- Closes the outside of a robot's elbow, one on each cheek of the joint. The same part fits both.
- Datum: the cheek's outer face, on the elbow axis.
- The cheek is 52 mm round and 5 mm thick, with two M3 threads opposite each other on a 32 mm circle.
- On one cheek a pin's head stands out 1.4 mm, 17 mm across.
- On the other a 4 mm cable comes out of the centre and stands out up to 1.5 mm, within 10 mm of the axis, before it dips into the cheek.
- Drive screws lie flush in that cheek, on the same circle.
- Elbows brush against walls and cases.
- 1,200 a year.

One disc has to clear either a pin's head or a cable. A recess in its back, 24 mm across and 1.7 mm deep, clears both: 0.3 mm over the pin and 0.2 mm over the cable.

It is turned from 6061-T6 bar, 52 mm across to match the cheek. The thickness is 3.5 mm where the screws sit. An M3 countersink is about 1.7 mm deep, so the heads lie flush and as much metal again remains beneath. An M3 × 8 screw then reaches 4.5 mm into the 5 mm cheek and doesn't come through to the drive.

From a radius of 20 mm the face slopes down to a 1 mm rim, so the elbow slides off a wall where a square edge would catch. The middle is sunk by 0.6 mm, which leaves 1.2 mm of metal over the recess. That is enough for a cover that carries no joint load.

The model, in CadQuery:

```python
"""Elbow disc."""

import cadquery as cq

CIRCLE = 32
CLEAR = {3: 3.4}

ELBOW_DISC = 3.5
ELBOW_ROUND = 52


def elbow_disc_profile():
    return [(0, 1.7), (12, 1.7), (12, 0), (ELBOW_ROUND / 2, 0), (ELBOW_ROUND / 2, 1), (20, ELBOW_DISC), (10.5, ELBOW_DISC), (10.5, ELBOW_DISC - 0.6), (0, ELBOW_DISC - 0.6)]


def make_elbow_disc():
    return (
        cq.Workplane("XZ")
        .polyline(elbow_disc_profile())
        .close()
        .revolve(360, (0, 0), (0, 1))
        .faces(">Z")
        .workplane(origin=(0, 0, ELBOW_DISC))
        .pushPoints([(CIRCLE / 2, 0), (-CIRCLE / 2, 0)])
        .cskHole(CLEAR[3], 2.24 * 3, 90)
    )


result = make_elbow_disc()
```
